- 1,600 a year, four to each crop-spraying drone.
- Job: cushions and grips at each end of the two landing skids, and covers the tube's cut edge.
- Skid: level aluminium tube, 35 mm outside and 32 mm inside, powder coated.
- Leg: another 35 mm tube, welded square to the skid. Its axis is 105 mm from the skid's end.
- Fitting: pushed on along the skid by hand after coating. It must not creep off or turn in use.
- Load: up to 1.6 kN on one foot in a hard landing.
- The skid must stay at least 10 mm off the ground.
- Mud, water, sunlight, spray chemicals, 0 to 45 °C.

EPDM stands weather and water, and pressing it in a two-part mould with a core gives the whole sleeve at once.

The sleeve is 62 mm across and 160 mm long, which holds the skid 13.5 mm off the ground. Its bore is 34.2 mm, so it stretches 0.8 mm over the tube. A 5 mm end wall with a smaller hole laps the tube's end and stops the foot there.

The leg is both an obstacle and the lock. A slot runs in from the inner end, only 26 mm wide at its mouth and opening to 37 mm round the leg. The rubber stretches past the 35 mm tube and closes behind it, so the foot can neither slide off nor turn.

Seven 10 mm flutes open into the bore. They let the rubber give on landing, and leave 7.5 mm outside them at full diameter. Grooves ring the outside.

The model, in CadQuery:

```python
"""Foot. A ribbed sleeve along z from its outer end; its slot passes the leg."""

import cadquery as cq

LEG_D = 35
LEG_Y = 275
SKID_LENGTH = 760
FOOT_D, FOOT_LENGTH, FOOT_OVER = 62, 160, 5

FOOT_LEG, FOOT_BORE = SKID_LENGTH / 2 + FOOT_OVER - LEG_Y, LEG_D - 0.8


def foot_flutes(length):
    """Hollows along the bore, which let the foot give on landing."""
    return (
        cq.Workplane("XY", origin=(0, 0, FOOT_OVER))
        .polarArray(18.5, 135, 270, 7)
        .circle(5)
        .extrude(length)
    )


r, grooves = FOOT_D / 2, (24, 48, 72, 140)
ribs = [p for z in grooves for p in ((r, z - 4), (r - 4, z - 2), (r - 4, z + 2), (r, z + 4))]

sleeve = (
    cq.Workplane("XZ")
    .polyline([
        (LEG_D / 2 - 3, 0), (r, 0), *ribs[:12],
        (r, 86), (r - 5, 92), (r - 5, 122), (r, 128), *ribs[12:],
        (r, FOOT_LENGTH), (FOOT_BORE / 2, FOOT_LENGTH),
        (FOOT_BORE / 2, FOOT_OVER), (LEG_D / 2 - 3, FOOT_OVER),
    ])
    .close()
    .revolve(360, (0, 0, 0), (0, 1, 0))
)
sleeve = sleeve.faces("<Z").edges(cq.selectors.RadiusNthSelector(-1)).fillet(6)
sleeve = sleeve.faces(">Z").edges(cq.selectors.RadiusNthSelector(-1)).fillet(5)

slot_x, slot_z = LEG_D / 2 + 1, FOOT_LEG - LEG_D / 2 - 2
slot = (
    cq.Workplane("XZ")
    .moveTo(-1, slot_z)
    .lineTo(1, slot_z)
    .tangentArcPoint((slot_x, slot_z + LEG_D / 2), relative=False)
    .lineTo(slot_x, FOOT_LEG + 12)
    .lineTo(13, FOOT_LEG + 20)
    .lineTo(13, FOOT_LENGTH + 1)
    .lineTo(-13, FOOT_LENGTH + 1)
    .lineTo(-13, FOOT_LEG + 20)
    .lineTo(-slot_x, FOOT_LEG + 12)
    .lineTo(-slot_x, slot_z + LEG_D / 2)
    .tangentArcPoint((-1, slot_z), relative=False)
    .close()
    .extrude(-(r + 1))
)

result = sleeve.cut(slot).cut(foot_flutes(FOOT_LENGTH))
```
